This flange ends the welded water pipe of a fire monitor and bolts it to a ball-race swivel. Datum: centre of the joint face, z toward the pipe, sizes in mm.

- Pipe: 121 outside, 4 wall, stainless 304, welded on. On half of the flanges it is an elbow, which curves from its very end at a centreline radius of 120.
- Swivel sleeve: 175 across, with twelve places on a 160 circle, every 30 degrees from 0. M6 screws come up through ten of them. At 150 and 330 degrees M8 studs stand 19 proud and fix the angle.
- The sleeve's O-ring seat, 123.2 bore, is open at the joint face. The ring needs the seat closed down to z = -2. A second O-ring, 127 to 135 across, seals on your face.
- The swivel's inner spigot, 117.4 across, ends at z = -0.2. During assembly the flange rests on that end, between 102 and 115.

Test pressure pushes the joint apart with 34 kN. Fire-main water inside, weather outside. We need 600 a year.

It is welded to 304 pipe and wetted, so it is 304 too: a ring cut from plate and turned on both sides. Welding pulls a flange out of true, so face, lip and holes are finished afterwards.

A lip 2 mm deep, 123.1 mm outside, closes the O-ring's seat and centres the joint with 0.1 mm of play. Its 118.4 mm bore clears the turning spigot. Inside it the face runs in to 106 mm, which gives the spigot's end something to bear on.

The pipe enters a 121.5 mm socket and stops 3 mm short of the joint face. The socket widens to 123.6 mm at its mouth, because the inner side of an elbow has moved out by 1 mm there. A low hub round the socket's mouth takes the weld.

The flange is 11 mm thick, and the ten M6 threads run right through it; the screws fill 9 mm of them. Shared over twelve fastenings, 34 kN is 2.8 kN each, or about 140 MPa in an M6 screw. The two stud holes are 8.4 mm, a fine fit, because the studs set the angle.

The model, in build123d:

```python
"""Bend flange."""

from collections import namedtuple
from build123d import *

Holes = namedtuple("Holes", "places kind d depth through pitch", defaults=(False, None))
COARSE = {2: 0.4, 3: 0.5, 4: 0.7, 5: 0.8, 6: 1, 8: 1.25, 10: 1.5, 12: 1.75}
REAMING_STOCK = 0.25


def circle_of(count, pcd, z, start=0, way=Location()):
    return [Rot(0, 0, start + 360 * k / count) * Pos(pcd / 2, 0, z) * way for k in range(count)]


PIPE_D, PIPE_WALL, WATERWAY = 121, 4, 100
PIPE_BORE = PIPE_D - 2 * PIPE_WALL
JOINT_D = 175
JOINT_T = 11
JOINT_Z = 118
JOINT_PCD = 160
RACE_BORE = 118
WATER_SEAT = 123.2
FLANGE_LIP = 2
STUD_PLACES = (5, 11)
JOINT_PLACES = circle_of(12, JOINT_PCD, JOINT_Z)
JOINT_STUDS = [JOINT_PLACES[k] for k in STUD_PLACES]
JOINT_SCREWS = [p for k, p in enumerate(JOINT_PLACES) if k not in STUD_PLACES]
SOCKET_Z = 3
LIP_BORE, LIP_PILOT = RACE_BORE + 0.4, WATER_SEAT - 0.1
BEND_FLANGE = [(WATERWAY + 6, 0), (LIP_BORE, 0), (LIP_BORE, -FLANGE_LIP), (LIP_PILOT, -FLANGE_LIP), (LIP_PILOT, 0),
               (JOINT_D, 0, 0.7), (JOINT_D, JOINT_T, 1), (PIPE_D + 11, JOINT_T), (PIPE_D + 5, JOINT_T + 3),
               (PIPE_D + 2.6, JOINT_T + 3), (PIPE_D + 0.5, SOCKET_Z + 3), (PIPE_D + 0.5, SOCKET_Z), (PIPE_BORE, SOCKET_Z), (WATERWAY + 6, 1)]
BEND_FLANGE_HOLES = [Holes([Pos(0, 0, JOINT_T - JOINT_Z) * p for p in JOINT_SCREWS], "tap", 6, JOINT_T, True),
                     Holes([Pos(0, 0, JOINT_T - JOINT_Z) * p for p in JOINT_STUDS], "drill", 8.4, JOINT_T, True)]  # ISO 273, fine: the studs clock the flange
DOWN = (Align.CENTER, Align.CENTER, Align.MAX)


def section(corners):
    """Half of a turned piece's section, in the XZ plane."""
    with BuildSketch(Plane.XZ) as sketch:
        with BuildLine():
            Polyline(*[(c[0] / 2, c[1]) for c in corners], close=True)
        make_face()
        for d, z, edge in (c for c in corners if len(c) == 3):
            corner = sketch.vertices().sort_by_distance((d / 2, z, 0))[0]
            chamfer(corner, edge) if edge > 0 else fillet(corner, -edge)
    return sketch.sketch


def drill(patterns):
    """A blind tapped hole is drilled three pitches deeper than its thread."""
    for holes in patterns:
        with Locations(*holes.places):
            Cylinder(holes.d / 2, holes.depth, align=DOWN, mode=Mode.SUBTRACT)
            if holes.kind == "tap" and not holes.through:
                pitch = holes.pitch or COARSE[holes.d]
                Cylinder(round((holes.d - pitch) * 20) / 40, holes.depth + 3 * pitch, align=DOWN, mode=Mode.SUBTRACT)
            if holes.kind == "ream" and not holes.through:
                Cylinder(round(holes.d - REAMING_STOCK, 1) / 2, holes.depth + 0.6, align=DOWN, mode=Mode.SUBTRACT)


corners = BEND_FLANGE
holes = BEND_FLANGE_HOLES

with BuildPart() as part:
    revolve(section(corners), Axis.Z)
    drill(holes)

result = part.part
```
